- Carry 300 A of welding current through a torch's bent neck, with wire and shielding gas inside.
- Rear end: brazed into a brass plug, in a socket of 10.1 mm bore and 8 mm depth.
- Path: 32 mm straight from the socket's floor, then a bend of 26° on 110 mm radius, then straight on.
- Front end: a screwed-on holder for the contact tip. Its thread is free to choose, but the joint must carry the full current.
- Inside: a wire liner 4 mm across, with gas flowing round it.
- Outside: a rigid jacket, already bent along the same path and lined to 13 mm bore. It has to be put on over this part after bending.
- No water cooling; arc on 6 minutes in 10.
- 300 a year.

Gas alone cools the neck, so the conductor should make little heat of its own. Copper tube of 10 mm with a 2 mm wall has 50 mm² of section, or 6 A/mm². Over its 102 mm that is about 3 W at 300 A when cold.

The 6 mm bore leaves 1 mm round the liner for the gas. Outside, 1.5 mm stay free to the jacket's lining.

That gap also decides the length. A bent jacket can only be swung on over a bent tube if the tube ends soon after its bend; a long straight end would jam in the lining. It therefore stops 20 mm past the bend, and the tip's holder bridges the rest.

The last 10 mm carry an M10 x 1 thread. The fine pitch leaves 32 mm² under its root, and the square end face gives the holder a second path for the current. The tube is bent from drawn stock.

CAD program (CadQuery, mm):

```python
"""Current tube. It ends in a thread soon after its bend, so that the bent jacket passes over it.

The floor of the plug's socket lies at z = 208; from there the tube runs toward +z and bends toward -y.
"""

import math

import cadquery as cq

NECK_KNEE = 240
NECK_R = 110
NECK_BEND = 26
NECK_END = 38
NECK_FLANGE_TO = 208
CURRENT_D = 10
CURRENT_WALL = 2
CURRENT_TAIL = 20
CURRENT_TO = CURRENT_TAIL - NECK_END
outer = CURRENT_D
inner = CURRENT_D - 2 * CURRENT_WALL
start = NECK_FLANGE_TO
end = CURRENT_TO

bend = math.radians(NECK_BEND)
path = (
    cq.Workplane("YZ")
    .moveTo(0, start)
    .lineTo(0, NECK_KNEE)
    .tangentArcPoint((-NECK_R * (1 - math.cos(bend)), NECK_R * math.sin(bend)))
    .polarLine(NECK_END + end, 90 + NECK_BEND)
)

tube = (
    cq.Workplane("XY", origin=(0, 0, start))
    .circle(outer / 2)
    .circle(inner / 2)
    .sweep(path)
)

result = tube
```
